Four fins on each of an underwater vehicle's two propeller pods hold the duct round the propeller. Each fin needs a foot on the pod's cast aluminium tail cone. That's 48 feet a year.

- The cone narrows aft at 18 degrees. Where the foot starts it is 244 mm in diameter, and 150 mm of straight slope follow.
- Fin: 6 mm aluminium plate, standing in a plane through the cone's axis, with a straight root edge 104 mm long that starts 12 mm behind the foot's front.
- The cone's bearing bore is finished once the feet are on. After that no welding heat may reach the cone.
- Load per fin: 200 N along the pod, a quarter of the thrust, plus knocks from the side.
- Wires slide aft along the cone and must not catch.

No heat after boring means two joints: the foot is welded to the cone first, and the fin is riveted to the foot later. So the foot is a channel, sawn from 16 x 20 mm flat bar of 6061-T6 and slotted 6.2 mm wide for the 6 mm fin. That leaves a sole of 4 mm and two cheeks of 4.9 mm, which hold the fin against side knocks.

Four 4 mm rivets pass through both cheeks, 22 mm apart and 12 mm above the foot's underside. In double shear they offer 100 mm², so 200 N means 2 MPa; the knocks are what they are there for.

At 112 mm long the foot supports nearly all of the fin's root. The nose is sawn at 45 degrees, so a wire rides up and over. The flat sole stands off the round cone by less than 0.4 mm at its edges, which the weld fills.

The part in CadQuery (millimetres):

```python
"""Fin foot."""

import math
import cadquery as cq


def tan(angle):
    return math.tan(math.radians(angle))


FIN_T = 6
FOOT_W, FOOT_H, FOOT_SOLE, FOOT_L, RIVET_H, RIVET_XS = 16, 20, 4, 112, 12, (34, 56, 78, 100)
FOOT_HOLES = [(x, RIVET_H) for x in RIVET_XS]

FOOT_RAKE = 45

foot = (
    cq.Workplane("XZ")
    .polyline([(0, 0), (FOOT_L, 0), (FOOT_L, FOOT_H), (FOOT_H * tan(FOOT_RAKE), FOOT_H)])
    .close()
    .extrude(FOOT_W / 2, both=True)
    .cut(
        cq.Workplane("XY", origin=(0, 0, FOOT_SOLE))
        .box(3 * FOOT_L, FIN_T + 0.2, FOOT_H, centered=(True, True, False))
    )
    .copyWorkplane(cq.Workplane("XZ", origin=(0, -FOOT_W / 2, 0)))
    .pushPoints(FOOT_HOLES)
    .hole(4.1)
)

result = foot
```
